- Turns one crank's rotation into the swing of four toy legs, at 3.7 Hz, without upkeep.
- Datum: toy's centre line, x left, y backward, z from the floor. It slides along y.
- Crank: 4.4 mm pin circling at 1.5 radius about y 51.7, z 20.6; spans x 11.5 to 16.2. It comes down from above at assembly.
- Four leg levers with slots 4.2 wide, z 9 to 14, at (19.5, -17), (14.5, -7), (15, 2.6), (19.5, 11.8) in mid-stroke.
- Floor: rails with tops at z 6.45; pegs 2.4 across, up to z 8.7, at (19, -10.5) and (15.2, 9.6).
- Above: cover at z 14.2 over the levers; a 5 mm boss with its underside at z 12.5, y 34.6; a foot at z 26.9 over the crank.
- A wheel turns beyond x 17.5 between y 20 and 50.
- Up to 115 N on a lever when a leg is wrenched.
- Quantity: 100,000 yearly.

Everything here slides, so I choose acetal, which runs dry on plastic and is stiff enough for the pins. Moulding makes bed, pins and fork in one piece.

The bed is 2.2 mm thick and 9.6 wide under the levers. A tail only 4.4 wide passes inside the wheel. Two slots ride on the pegs and allow 2 mm each way, 0.5 more than the crank needs.

The lever pins are 4 mm. At 115 N, acting 2.8 mm above the bed, they see 115 x 2.8 / 6.28 = 51 MPa. That is close to acetal's 60 or so, but thicker pins wouldn't enter the slots.

The fork is open at the top, with a mouth 6.4 wide that narrows to about 4.6, so the crank finds its way in from above. The fork ends 0.3 mm under the foot, and the thickened tail passes 0.3 mm under the boss. These two keep the slider from lifting, without a keeper of its own.

CAD program (build123d, mm):

```python
"""Left slider. The axle's boss and the gearbox's foot keep the tail and the fork from lifting."""

import math
from build123d import *

LEFT, RIGHT = 1, -1
DRAFT, FINE_DRAFT = 1, 0.6
RUN = 0.2  # play of moulded running fits
BOSS_D = 5
LEG_Z = 11.5
LEG_LINES = {
    "Front": [(5, 0), (9, 17), (27, 72), (64, 61), (102, 43), (108, 2)],
    "Second": [(5, 0), (10, 15), (15, 68), (46, 62), (79, 55), (100, 2)],
    "Third": [(5, 0), (10, 16), (18, 61), (53, 54), (89, 43), (105, 2)],
    "Hind": [(5, 0), (11, 14), (30, 67), (76, 58), (119, 47), (107, 2)],
}
LEGS = tuple(LEG_LINES)
POSTS = {"Front": (6, -17), "Second": (26, -7), "Third": (26, 2.6), "Hind": (6.5, 11.8)}
LEVERS = {"Front": 13.5, "Second": -11.5, "Third": -11, "Hind": 13}  # post to drive pin; minus is inboard
ROOT_T = 5
THROW = 1.5
OVERRUN = 0.5
CRANK_D = 4.4
DRIVE_PIN_D = 4
SLIDER_X, SLIDER_Y, SLIDER_TAIL_X, SLIDER_Z, FORK_T, FORK_W = (12.2, 21.8), (-19.4, 14.6), 16.6, (6.5, 8.7), 3.6, 14
GUIDES, GUIDE_D, KEEPER_GAP = [(19, -10.5), (15.2, 9.6)], 2.4, 0.3
COVER_Z = LEG_Z + ROOT_T / 2 + RUN


def step(point, distance, angle):
    return point[0] + distance * math.cos(math.radians(angle)), point[1] + distance * math.sin(math.radians(angle))


MODULE = 0.5
Z_OUTPUT = 36
WHEEL_D = 30
TO_ECCENTRIC = 18
AXLE = (34.6, WHEEL_D / 2)
ECCENTRIC = step(AXLE, MODULE * Z_OUTPUT, TO_ECCENTRIC)
FOOT_Z = 27


def belt(circles, grow=0.0, z=0.0):
    """The outline that runs anticlockwise round circles (x, y, r); r below 0 is a hollow corner."""
    circles = [(x, y, r + grow) for x, y, r in circles]
    if len(circles) == 1:
        return Wire.make_circle(circles[0][2], Plane((*circles[0][:2], z)))
    pairs = list(zip(circles, circles[1:] + circles[:1]))
    normals = [math.degrees(math.atan2(b[1] - a[1], b[0] - a[0]) - math.acos((a[2] - b[2]) / math.dist(a[:2], b[:2]))) for a, b in pairs]
    on = lambda c, angle: (*step(c, c[2], angle), z)
    edges = []
    for (a, b), before, after in zip(pairs, normals[-1:] + normals, normals):
        turn = (after - before) % 360 - (360 if a[2] < 0 else 0)
        edges += [Edge.make_three_point_arc(on(a, before), on(a, before + turn / 2), on(a, after)), Edge.make_line(on(a, after), on(b, after))]
    return Wire(edges)


def drafted(circles, z0, z1, grow=0.0, draft=DRAFT):
    """That outline raised from z0 to z1, narrowing by the draft."""
    less = abs(z1 - z0) * math.tan(math.radians(draft))
    return Solid.make_loft([belt(circles, grow, z0), belt(circles, grow - less, z1)], ruled=True)


def oblong(x0, x1, y0, y1, r):
    return [(x1 - r, y0 + r, r), (x1 - r, y1 - r, r), (x0 + r, y1 - r, r), (x0 + r, y0 + r, r)]


def pin(at, d, z0, z1, draft=0.0):
    """A round post or core pin, d across at z0, narrowing toward z1."""
    plane, h = Plane((*at, z0), x_dir=(1, 0, 0), z_dir=(0, 0, math.copysign(1, z1 - z0))), abs(z1 - z0)
    return Solid.make_cone(d / 2, d / 2 - h * math.tan(math.radians(draft)), h, plane) if draft else Solid.make_cylinder(d / 2, h, plane)


def spigot(at, d, z0, z1, draft=0.0, size=0.3):
    """A post with a chamfered tip."""
    tip = d / 2 - (z1 - z0 - size) * math.tan(math.radians(draft))
    return [pin(at, d, z0, z1 - size, draft), Solid.make_cone(tip, tip - size, size, Plane((*at, z1 - size)))]


def drive_pin(leg):
    return POSTS[leg][0] + LEVERS[leg], POSTS[leg][1]


side = LEFT

(x0, x1), (y0, y1), (z0, z1), (ey, ez) = SLIDER_X, SLIDER_Y, SLIDER_Z, ECCENTRIC
gap, top, back, tail = (CRANK_D + RUN) / 2, FOOT_Z - 0.1 - KEEPER_GAP, AXLE[1] - BOSS_D / 2 - KEEPER_GAP, ey + FORK_W / 2 + 0.8
with BuildPart() as slider:
    with BuildSketch(Plane.XY.offset(z0)):
        add([Face(belt(oblong(x0, x1, y0, y1, 2.2))), Face(belt(oblong(x0, SLIDER_TAIL_X, 0, tail, 1)))])
        with Locations(*GUIDES):
            SlotCenterToCenter(2 * (THROW + OVERRUN), GUIDE_D + RUN, rotation=90, mode=Mode.SUBTRACT)
    extrude(amount=z1 - z0)
    add([solid for leg in LEGS for solid in spigot(drive_pin(leg), DRIVE_PIN_D, z1, COVER_Z - 0.6, FINE_DRAFT)])
    add([drafted(oblong(x0, SLIDER_TAIL_X, y1 + 5, tail, 1), z1, back), drafted(oblong(x0 + 0.1, x0 + 0.1 + FORK_T, ey - FORK_W / 2, ey + FORK_W / 2, 0.8), z1, top, 0, FINE_DRAFT)])
    gusset = drafted(oblong(x0 + 0.6, x0 + FORK_T - 0.4, AXLE[0] + 5, ey, 0.5), z1, ez)
    add(gusset.split(Plane((0, AXLE[0] + 5, back), z_dir=(0, 1, -1))))
    with BuildSketch(Plane.YZ):  # the fork, open at the top with a lead-in for the crank
        low = ez - THROW - CRANK_D / 2 - OVERRUN
        half = [(gap - 0.04, low), (gap + 0.05, top - 1.2), (gap + 0.9, top)]
        Polygon(*[(ey + u, z) for u, z in half], *[(ey - u, z) for u, z in half[::-1]], align=None)
    extrude(amount=x1, mode=Mode.SUBTRACT)
    if side == RIGHT:
        mirror(about=Plane.YZ, mode=Mode.REPLACE)

result = slider.part
```
